Two of these bolts clamp the hubs of a camera platform to the ends of a hollow shaft. An installer must also reach through each one with a small screwdriver, to turn a slotted rod inside the shaft and set a travel limit.

Datum is the hub's seat for the bolt. Outward, the seat lies in an 18.4 mm counterbore, with 6.1 mm up to a foam gasket. Its hole is 14 mm, round in one hub and hexagonal in the other. Inward, the shaft begins at 0.6 and is tapped M10 x 1 down to 12.6. The rod's slotted end stands at 11.6 and must stay free. Tightening torque is 10 N m. A gasketed cap keeps rain off, though damp air gets in. We need 10,000 a year.

A standard screw has no way through it, so this one is turned from C45 bar and zinc plated. A 5 mm hexagon is broached from end to end: it takes the key for tightening, and afterwards the screwdriver.

The shank is 10 mm long and stops 1.6 mm short of the rod. Under the head a relief of 8.6 mm, 1.6 long, lets the head seat fully. About 8 mm of M10 x 1 thread engages.

At 10 N m the bolt pulls with about 10/(0.2 × 0.010) = 5,000 N. The weakest section is the relief less the hexagon, 36 mm², which gives 137 MPa, moderate for C45.

The head is 18 mm across, to bear on the hub round its 14 mm hole, and 5.5 high, which leaves 0.6 mm under the gasket.

CAD program (CadQuery, mm):

```python
"""Hub bolt. M10 x 1, tightened to 10 N m: it clamps a hub to the end of the hollow shaft.
The hexagon goes right through, so that a screwdriver reaches the setting rod."""

import math

import cadquery as cq

LEAD_IN = 0.5
HUB_BOLT_THREAD = 10
HUB_BOLT_L = 10
HUB_BOLT_HEAD_D = 18
HUB_BOLT_HEAD_H = 5.5
HUB_BOLT_HEX = 5
HUB_BOLT_RELIEF = (8.6, 1.6)


def turned(profile):
    """A profile of (radius, z) revolved about z."""
    return cq.Workplane("XZ").polyline(profile).close().revolve(360, (0, 0), (0, 1))


def hub_bolt_profile():
    thread, relief, head = HUB_BOLT_THREAD / 2, HUB_BOLT_RELIEF[0] / 2, HUB_BOLT_HEAD_D / 2
    return [(thread - 0.7, -HUB_BOLT_L), (thread, 0.7 - HUB_BOLT_L), (thread, -HUB_BOLT_RELIEF[1]), (relief, -HUB_BOLT_RELIEF[1]), (relief, 0), (head, 0),
            (head, HUB_BOLT_HEAD_H - LEAD_IN), (head - LEAD_IN, HUB_BOLT_HEAD_H)]


bolt = turned([(0, -HUB_BOLT_L), *hub_bolt_profile(), (0, HUB_BOLT_HEAD_H)])
hexagon = cq.Workplane("XY").polygon(6, HUB_BOLT_HEX / math.cos(math.pi / 6)).extrude(HUB_BOLT_L, both=True)

result = bolt.cut(hexagon)
```
